Each slot of a servo motor's stator needs something to shut its mouth and keep two coils of different phases apart, at up to 480 V. There are twelve slots a motor, so 96,000 a year.

Heights run outward from the inside of the slot's mouth. The slot is lined with insulation, 6.6 mm wide at height 0, and its floor is at 13.0 mm. The gap in the mouth is about 3 mm wide. The coils leave 0.9 mm free above the mouth at 3 mm to either side of the middle. Between them runs a gap 1.6 mm wide, right up to the floor. The coils are 55 mm long where they lie straight.

It goes in endwise after winding, past wires, 0.5 mm thick, that may stand a little proud. Resin, cured at 140 °C, then bonds it. The winding may run at 155 °C.

A tee does both jobs. Its flat bar, 6 mm wide and 0.8 mm thick, covers the mouth and fits under the coils' 0.9 mm. Its stem stands in the gap between them and reaches 12.8 mm, 0.2 mm short of the slot's floor, so no wire can cross to the other phase where the stem has its full height.

The stem is 1.1 mm thick in a 1.6 mm gap. What is left lets it slide in and gives the resin a way through. The roots are rounded to 0.5 mm, because a thin stem would crack at a sharp corner when pushed.

The last 4 mm taper to a nose 3 mm wide and 2 mm high, which parts stray wires instead of catching them.

PPS with 40 % glass stands 155 °C and the cure, and fills thin walls. The wedge is moulded flat side at the parting line, with 0.6 degrees of draft on the stem. It is 59 mm long: 55 mm at full height, as long as the straight part of the coils, and the nose beyond that.

A wedge of 55 mm, nose included, is 4 mm too short. Along its nose the stem falls to 2 mm and leaves up to 11 mm of the gap open, so stray wires of the two phases can touch there. The longer wedge still ends 1.5 mm short of the coils' ends, which reach 5.5 mm past the straight part.

CAD program (CadQuery, mm):

```python
"""Slot wedge. Shuts the slot, and its stem parts the two phases in it. It lies along x, and both lead in with a nose at +x."""

import math
import cadquery as cq

SHEET = 0.5
ACTIVE_SHEETS = 96
ACTIVE_L = ACTIVE_SHEETS * SHEET
FORMER_BASE = 3.5
WEDGE_W, WEDGE_T, WEDGE_H, WEDGE_STEM, WEDGE_ROOT_R, WEDGE_DRAFT = 6, 0.8, 12.8, 1.1, 0.5, 0.6
WEDGE_NOSE, WEDGE_TIP = 4, (3, 0.8, 2)  # its length; width, stem and height at its end
COIL_L = ACTIVE_L + 2 * FORMER_BASE


def lean(depth, angle):
    """How far a face moves aside over depth at that angle."""
    return depth * math.tan(math.radians(angle))


def wedge_section(width, stem, height):
    """A tee with rounded roots and a drafted stem."""
    half = [(width / 2, 0), (width / 2, WEDGE_T), (stem / 2, WEDGE_T), (stem / 2 - lean(height - WEDGE_T, WEDGE_DRAFT), height)]
    corners = half + [(-y, z) for y, z in half[::-1]]
    roots = cq.selectors.BoxSelector((-stem, 0, -1), (stem, 2 * WEDGE_T, 1))
    return cq.Sketch().polygon(corners + corners[:1]).vertices(roots).fillet(WEDGE_ROOT_R).reset()


end = COIL_L / 2  # of the coils' straight part; the nose lies beyond it
body, tip = wedge_section(WEDGE_W, WEDGE_STEM, WEDGE_H), wedge_section(*WEDGE_TIP)
plane = cq.Plane(origin=(end, 0, 0), xDir=(0, 1, 0), normal=(1, 0, 0))
nose = cq.Workplane(plane).placeSketch(body, tip.moved(cq.Location((0, 0, WEDGE_NOSE)))).loft(ruled=True)
wedge = cq.Workplane(plane).placeSketch(body).extrude(-COIL_L).union(nose)

result = wedge
```
